An outer-rotor motor needs something round its magnets that carries their field from one to the next and ties them to the hub. Heights are from the joint's output face.
- Magnets: 28, poles alternating, each 3.8 wide, from 20.9 to 30.9, on an outer diameter of 45.16, glued in. The field at their faces is about 1 T.
- Hub: aluminium rim of Ø45.25, with a ledge at 18.3.
- Housing: stands still round it, bore 49, with its web from 32.2 up.
- Torque 0.66 N m at peak; 1,200 rpm.
- Indoors and dry, though the outside must not rust onto the magnets.
- 6,000 pieces a year.

The field has to pass through this ring, so it must be magnetic steel, and since the field stands still in it, plain S235 will do without laminating. Half of each magnet's flux turns either way: 1.9 of width at about 1 T, through a 1.15 wall, gives roughly 1.65 T. That is just under where mild steel saturates. A thinner wall would leak field.

So the ring is 45.2 inside and 47.5 outside, which leaves 0.75 to the housing. It is turned from tube, since bar would mostly become chips. The bore is 0.05 under the hub's rim for a press fit, and the glued magnets add to its hold.

It runs from the hub's ledge at 18.3 to 31.2, 0.3 past the magnets and 1 short of the web. Chamfers of 0.3 in the bore lead in hub and magnets. It is zinc plated against rust.

The part in FreeCAD (millimetres):

```python
"""Rotor yoke."""

import FreeCAD as App
import Part
from FreeCAD import Vector

SEAM = 0.15  # chamfer on each side of a seam
LEAD = 0.3  # lead-in of seats and spigots
YOKE_D, YOKE_BORE = 47.5, 45.2
YOKE_Z, YOKE_TOP = 18.3, 31.2


def corners(section):
    """(radius, z) round a turned section, which is given as (diameter, z) or (diameter, z, chamfer)."""
    plain = [Vector(p[0] / 2, 0, p[1]) for p in section]
    out = []
    for k, here in enumerate(plain):
        ways = [(plain[k - 1] - here).normalize(), (plain[(k + 1) % len(plain)] - here).normalize()]
        out += [here + way * section[k][2] for way in ways] if len(section[k]) > 2 else [here]
    return [(p.x, p.z) for p in out]


def half_section(section):
    points = [Vector(r, 0, z) for r, z in corners(section)]
    return Part.Face(Part.makePolygon(points + points[:1]))


YOKE_SECTION = [(YOKE_BORE, YOKE_Z, LEAD), (YOKE_D, YOKE_Z, SEAM), (YOKE_D, YOKE_TOP, SEAM), (YOKE_BORE, YOKE_TOP, LEAD)]

yoke = half_section(YOKE_SECTION).revolve(Vector(0, 0, 0), Vector(0, 0, 1), 360)

result = yoke
Part.show(result)
```
